Six motor leads rise through the hollow base joint of a robot arm and turn off toward the shoulder. This piece guides the bundle at that bend and rides on the turning casting.

1. Datum: the upper of two M6 threads in a machined face. The second lies 35 mm to the right and 30 mm lower. Right and left are as seen from the casting's side, looking out through that face.
2. The bundle, about 32 mm across, passes square through the piece, centred 65 mm to the left of the datum and 45 mm below it.
3. It runs in a push-in rubber grommet with a 50 mm seat and a 10 mm groove.
4. The leads tug lightly at every swing of the arm.
5. Edges must not cut a lead that rubs past.
6. Twenty a year.

The load is only the tug of the leads, so the grommet sets the thickness: 10 mm fills its groove. In 6061-T6 that is stiff and still light on a moving link.

The shape does little more than join a 50 mm hole to two screws. At least 15 mm of plate stays round the hole, and the lower right corner is cut away on a slant because nothing is there to hold. All corners of the outline are rounded to 10 mm. Powder coating thins out over a sharp edge instead of dulling it, so a plate with square edges could cut a lead that rubs past: the outer edges are rounded to 1 mm on both faces before it is coated. The edges of the 50 mm hole stay square, because the grommet covers them.

Both screws are on one side of the bundle, 46 mm apart, which is enough to stop the plate from turning. Their holes are 6.6 mm. It is cut flat by laser and drilled, with no fold or thread, and a hand router with a 1 mm rounding cutter runs round both faces.

The part in FreeCAD (millimetres):

```python
"""Harness plate. Holds the leads on their way from the hollow base joint to the motors and the hollow shoulder joint.

The datum thread is at x = 75, y = 445, with y up. The face at z = 10 lies on the casting; the screw heads are at z = 0.
"""

import FreeCAD as App
import Part
from FreeCAD import Vector

CLEAR = {3: 3.4, 4: 4.5, 5: 5.5, 6: 6.6, 8: 9, 10: 11, 12: 13.5, 16: 17.5, 20: 22}  # ISO 273, medium
WEB = {"t": 10, "hole": 50}
HARNESS = {"hole": (10, 400), "screws": [(75, 445), (110, 415)]}  # x and y of the bundle and of the two screws, the datum first


def bore(shape, d, z0, z1, at):
    return shape.cut([Part.makeCylinder(d / 2, z1 - z0, Vector(x, y, z0)) for x, y in at])


corners = [Vector(-30, 355, 0), Vector(50, 355, 0), Vector(128, 400, 0), Vector(128, 462, 0), Vector(-30, 462, 0)]
p = Part.Face(Part.makePolygon(corners + corners[:1])).extrude(Vector(0, 0, WEB["t"]))
p = p.makeFillet(10, [e for e in p.Edges if abs(e.CenterOfMass.z - WEB["t"] / 2) < 0.1])
p = p.makeFillet(1, [e for e in p.Edges if abs(e.CenterOfMass.z - WEB["t"] / 2) > 0.1])  # spares the leads; the holes come after it and stay square
p = bore(p, WEB["hole"], 0, WEB["t"], [HARNESS["hole"]])
p = bore(p, CLEAR[6], 0, WEB["t"], HARNESS["screws"])

result = p
Part.show(result)
```
